This pulley drives one rubber track of a pool cleaner, forward and in reverse, at about 94 rpm. There are two per machine, 60,000 a year.

It goes on the end of a 6 mm hexagon shaft with an M4 thread in its end. Take that end face as datum. A bush on the shaft stops 22.2 mm inboard; leave it some end play. A guard's inside face lies 6.2 mm outboard.

The track's centre line is 9.7 mm inboard. Its teeth are 24.3 mm wide and 3.4 mm high, 4.3 mm thick at the root and 2.2 mm at the tip. Their pitch is 8.5 mm, on a line 1.4 mm outside the band's inner face. The track wraps only 74 degrees of the pulley.

The design load is 0.5 N m with 40 N of side pull. Water and sand get everywhere. The owner must be able to take it off with a screwdriver.

Ten teeth of 8.5 mm pitch put the band's inner face at 10 × 8.5 / 2π − 1.4 = 12.1 mm radius. That settles the size: ten radial ribs, just over 12 mm out.

The ribs are up to 2.4 mm thick at the rim and leave gaps of at least 5.4 mm, so a 4.3 mm tooth enters with 1 mm to spare for grit. Only two teeth engage at a time, so at 0.5 N m each takes about 18 N.

It is moulded in acetal. Ribs, stem and hexagon all lie along the axis, so one core forms them without slides. A 2.4 mm disc closes the outer end just beyond the track's teeth.

The hexagon socket is 7.5 mm long and 5.95 mm across flats, a light press. Inboard of it the bore opens to 8 mm and clears the shaft. An M4 screw clamps a 2 mm floor against the shaft's end, with its head sunk in the face. The stem stops 0.3 mm short of the bush.

The part in CadQuery (millimetres):

```python
"""Pulley. Along Z, at its distance from the middle of the cleaner: the shaft's end face is at z = 196.7, and +Z points outboard."""

import math
import cadquery as cq

DRAFT = 1
WHEEL_X = 171.5
PULLEY_R, PULLEY_RIBS, PULLEY_FACE = 12.5, 10, 202
HEX_BORE = 5.95
OUTPUT_SHAFT = 65
END_PLAY = 0.3
CROSS_X = 122

ROCKER_END = 167.5
PULLEY_FLOOR = CROSS_X + 9.7 + OUTPUT_SHAFT


def at_z(z):
    return cq.Workplane("XY", origin=(0, 0, z))


def peg(z, d, length, draft=0.5):
    """A pin, boss or hole that narrows from its root by the draft."""
    return cq.Workplane(obj=cq.Solid.makeCone(d / 2, d / 2 - length * math.tan(math.radians(draft)), length, cq.Vector(0, 0, z)))


def rib_section(r, t):
    return [(5, -t * 0.8), (r, -t), (r, t), (5, t * 0.8)]


start, floor = ROCKER_END + 7 + END_PLAY, PULLEY_FLOOR
pulley = (
    cq.Workplane("XZ")
    .moveTo(0, start)
    .lineTo(5.8, start)
    .lineTo(6.5, floor - 1)
    .lineTo(7.4, floor + 1)
    .lineTo(7.5, PULLEY_FACE - 2.4)
    .lineTo(PULLEY_R, PULLEY_FACE - 2.4)
    .lineTo(PULLEY_R, PULLEY_FACE - 0.6)
    .tangentArcPoint((PULLEY_R - 0.6, PULLEY_FACE), relative=False)
    .lineTo(9.5, PULLEY_FACE)
    .lineTo(9, PULLEY_FACE - 0.6)
    .lineTo(7, PULLEY_FACE - 0.6)
    .lineTo(6.6, PULLEY_FACE)
    .lineTo(5.3, PULLEY_FACE)
    .lineTo(5.1, floor + 2)
    .lineTo(0, floor + 2)
    .close()
    .revolve(360, (0, 0, 0), (0, 1, 0))
)

rib_start, rib_end = WHEEL_X + 4, PULLEY_FACE - 2
rib = (
    at_z(rib_start)
    .polyline(rib_section(PULLEY_R - 0.35, 0.95))
    .close()
    .workplane(offset=rib_end - rib_start)
    .polyline(rib_section(PULLEY_R - 0.1, 1.2))
    .close()
    .loft()
)
for k in range(PULLEY_RIBS):
    pulley = pulley.union(rib.rotate((0, 0, 0), (0, 0, 1), 360 * k / PULLEY_RIBS))

pulley = (
    pulley
    .cut(peg(start, 8, floor - start - 7.5, DRAFT))
    .cut(at_z(floor).circle(4.4 / 2).extrude(2))
    .cut(at_z(floor).polygon(6, 2 * HEX_BORE / math.sqrt(3)).extrude(-8))
)

result = pulley
```
